Insulating lid of a 400 V capacitor; it carries both terminals. Heights are from the can's rim, radii from the axis.

- Can: bore 74.2; a 45° ledge starts at the wall at −6.4. The rolled rim's flat underside is at −1.0, radius 35.0 to 36.2; its edge, radius 33.1 to 34.1, reaches −2.2.
- Gasket: bore 63, section 3.4 × 3, corners R1, to be squeezed 0.8.
- Two metal posts, 31.7 apart: shoulder underside at +4.2, grooved 9.5 shank, 11 hexagon foot from −4.0 to −10.3. Each takes 2.5 N·m.
- Vent plug, fitted from below: flange 8.5 × 1.5, neck 4.3 × 3, head 4.6 × 2.6, which must stand free.
- Roll: top at −22.0, with 3 mm of soft margin, to be held down. Its core has a 10 mm bore from −23.5.
- Conductors fill the space beyond 7 mm either side of the centre plane between posts, 5 mm each way.
- 9 bar, 105 °C.
- Mark plus.
- 100,000 yearly.

The lid must insulate, seal and hold 9 bar hot. I mould it in phenolic round both posts, so resin fills their grooves and grips their hexagons.

- **Edge:** 73.8 mm across, with a 2.2 mm chamfer for the ledge. A 1.4 mm flange outside the gasket groove stops the rolled rim, so the squeeze stays at 0.8 mm.
- **Plate:** 8 mm thick, but 4.4 mm under the groove. The groove's inner root has R1 to ease the stress there. I estimate 43 MPa at 9 bar against about 50 hot, so it needs a pressure test.
- **Top:** 5 mm bosses carry the posts' shoulders; a raised plus marks one.
- **Underside:** a tapered peg enters the core by 12 mm. Two 3 mm ribs, crossed at ±30° to the centre plane, pass between the conductors and sink 1.5 mm into the soft margin.
- **Vent hole:** a 4 mm neck grips the plug; the 4.8 mm mouth leaves its head free.
- **Draft:** 1°, and 0.5° on the peg.

CAD program (CadQuery, mm):

```python
"""Cover. Z = 0 is its top face, 0.8 below the can's rim."""

from math import cos, radians, tan
import cadquery as cq

CAN_D, CAN_H = 76.2, 143
CAN_T, FLOOR_T = 1, 3  # the thick floor stays flat under the roll, and holds until the vent opens
CURL_DROP = 2.2
SLEEVE_T = 0.35
DISC_T = 0.5
DRAFT = 1
COVER_SUNK = 0.8  # below the can's rim
COVER_T, COVER_PLAY, COVER_CHAMFER = 8, 0.2, 2.2
CROWN_D = 63  # the gasket lies in a groove round it
FLANGE_T, FLANGE_EDGE = 1.4, 0.8  # the groove's outer wall; the curl stops on it and takes the pressure there
PITCH = 31.7  # standard for the 76.9 can
BOSS_D, BOSS_H, BOSS_EDGE = 11, 5, 0.3
PAD_D, PAD_H = 16.5, 0.1
PLUS_X, PLUS_L, PLUS_W, PLUS_H = 12, 7, 0.6, 0.4
VENT_X = -19.5
VENT_D = 4.8
VENT_EDGE = 0.4
VENT_NECK_D, VENT_NECK_L, VENT_SEAT_D, VENT_SEAT_DEPTH = 4, 3, 9, 1.5
RIB_T, RIB_REACH, RIB_ANGLE = 3, 28, 30  # hold the roll down and stand between the two sets of tabs
RIB_BITE = 1.5  # into the paper margin, more than the lengths of roll and can scatter
PEG_D, PEG_DRAFT, PEG_ENTRY, PEG_TIP = 10.2, 0.5, 12, 4  # from the core's mouth; tight in it
GASKET_T = 3
GASKET_CORNER = 1
GASKET_BITE = 0.8  # how far the curl has sunk into it when it meets the cover's flange
POST_D, POST_H, POST_EDGE = 8, 2.3, 0.2
SHANK_D, SHOULDER_T = 9.5, 0.5  # the shoulder lies on top of the boss
SHANK_GROOVES = [(POST_H + SHOULDER_T, 6), (9.6, 1)]  # depth of the upper edge and width; resin seals in them
FOOT_AF, FOOT_TOP = 11, 11  # hexagon against the screw's torque, and the tabs' seat
SEAT_PROUD = 1.5  # below the cover
TAIL_D, RIVET_D, RIVET_H = 3, 4.5, 1  # the head is smaller than the contact face that backs the riveting
ROLL_H = 118
TAB_T = 0.25
WASHER_T = 0.8
CAN_R = CAN_D / 2
CAN_Z = SLEEVE_T + DISC_T
RIM_Z = CAN_Z + CAN_H
COVER_Z = RIM_Z - COVER_SUNK
COVER_R = CAN_R - CAN_T - COVER_PLAY
GASKET_Z = RIM_Z - CURL_DROP + GASKET_BITE - GASKET_T
VENT_LEDGE = COVER_T - VENT_SEAT_DEPTH - VENT_NECK_L
POST_RISE = BOSS_H + SHOULDER_T + POST_H
POST_L = POST_RISE + COVER_T + SEAT_PROUD
RIVET_GRIP = 2 * TAB_T + WASHER_T
TAIL_L = RIVET_GRIP + RIVET_H * (RIVET_D / TAIL_D) ** 2
ROLL_Z = CAN_Z + FLOOR_T
ROLL_TOP = ROLL_Z + ROLL_H
HEADROOM = COVER_Z - COVER_T - ROLL_TOP
POST_PLACES = [(0, PITCH / 2), (0, -PITCH / 2)]


def make_post_blank():
    """Before riveting: the tail is longer by the metal of its head."""
    post = cq.Workplane("XY").circle(POST_D / 2).extrude(-POST_H).faces(">Z").edges().chamfer(POST_EDGE)
    shank = cq.Workplane("XY", origin=(0, 0, -POST_H)).circle(SHANK_D / 2).extrude(POST_H - POST_L)
    for top, width in SHANK_GROOVES:
        shank = shank.cut(
            cq.Workplane("XY", origin=(0, 0, -top)).circle(SHANK_D).circle(POST_D / 2).extrude(-width)
        )
    foot = (
        cq.Workplane("XY", origin=(0, 0, -FOOT_TOP))
        .polygon(6, FOOT_AF / cos(radians(30)))
        .extrude(FOOT_TOP - POST_L)
    )
    tail = cq.Workplane("XY", origin=(0, 0, -POST_L)).circle(TAIL_D / 2).extrude(-TAIL_L)
    return post.union(shank).union(foot).union(tail)


def make_ribs():
    """Two crossed ribs that hang from the cover's underside."""
    underside = cq.Workplane("XY", origin=(0, 0, -COVER_T))
    rib, other = [
        underside.slot2D(2 * RIB_REACH, RIB_T, angle).extrude(-HEADROOM - RIB_BITE, combine=False, taper=DRAFT)
        for angle in (RIB_ANGLE, -RIB_ANGLE)
    ]
    return rib.union(other)


def make_cover_body():
    """A disc with a groove for the gasket between its crown and a thin outer flange."""
    slope = tan(radians(DRAFT))
    seat = GASKET_Z - COVER_Z
    chamfer_z = COVER_CHAMFER - COVER_T
    flange_z = COVER_SUNK - CAN_T
    flange_r = COVER_R - slope * (flange_z - chamfer_z)
    section = (
        cq.Sketch()
        .polygon([
            (0, 0), (0, -COVER_T), (COVER_R - COVER_CHAMFER, -COVER_T), (COVER_R, chamfer_z), (flange_r, flange_z),
            (flange_r - FLANGE_T, flange_z), (flange_r - FLANGE_T - slope * (flange_z - seat), seat),
            (CROWN_D / 2, seat), (CROWN_D / 2 + slope * seat, 0), (0, 0),
        ])
        .vertices(cq.selectors.NearestToPointSelector((flange_r, flange_z, 0)))
        .fillet(FLANGE_EDGE)
        .reset()
        .vertices(cq.selectors.NearestToPointSelector((CROWN_D / 2, seat, 0)))
        .fillet(GASKET_CORNER)
        .reset()
    )
    cover = cq.Workplane("XZ").placeSketch(section).revolve(360, (0, 0, 0), (0, 1, 0))

    # Bosses lengthen the creepage path; each stands on a faint pad
    pads = cq.Workplane("XY").pushPoints(POST_PLACES).circle(PAD_D / 2).extrude(PAD_H)
    bosses = cq.Workplane("XY").pushPoints(POST_PLACES).circle(BOSS_D / 2).extrude(BOSS_H, taper=DRAFT)
    cover = cover.union(pads).union(bosses.faces(">Z").edges().fillet(BOSS_EDGE))

    # Polarity mark beside the anode's post
    for length, width in ((PLUS_L, PLUS_W), (PLUS_W, PLUS_L)):
        cover = cover.union(
            cq.Workplane("XY", origin=(PLUS_X, PITCH / 2, 0)).rect(length, width).extrude(PLUS_H)
        )

    # Peg and ribs
    rib_h, peg_slope = HEADROOM + RIB_BITE, tan(radians(PEG_DRAFT))
    peg = (
        cq.Workplane("XY", origin=(0, 0, -COVER_T))
        .circle(PEG_D / 2 + peg_slope * rib_h)
        .extrude(-rib_h - PEG_ENTRY, taper=PEG_DRAFT)
        .faces("<Z").edges().fillet(PEG_TIP)
    )
    cover = cover.union(peg).union(make_ribs())

    # Vent hole: a mouth for the plug's head, a neck, and a seat for its flange
    mouth = cq.Workplane("XY", origin=(VENT_X, 0, 0)).circle(VENT_D / 2).extrude(-VENT_LEDGE, taper=DRAFT)
    neck = cq.Workplane("XY", origin=(VENT_X, 0, 0)).circle(VENT_NECK_D / 2).extrude(-COVER_T)
    vent_seat = (
        cq.Workplane("XY", origin=(VENT_X, 0, -COVER_T))
        .circle(VENT_SEAT_D / 2 + slope * VENT_SEAT_DEPTH)
        .extrude(VENT_SEAT_DEPTH, taper=DRAFT)
    )
    return (
        cover.cut(mouth)
        .edges(cq.selectors.NearestToPointSelector((VENT_X, 0, 0)))
        .chamfer(VENT_EDGE)
        .cut(neck)
        .cut(vent_seat)
    )


def make_inserts():
    """Both posts as they stand in the cover, with their tapped holes shut."""
    post = make_post_blank().translate((0, PITCH / 2, POST_RISE))
    return post.union(post.rotate((0, 0, 0), (0, 0, 1), 180))


result = make_cover_body().cut(make_inserts())
```
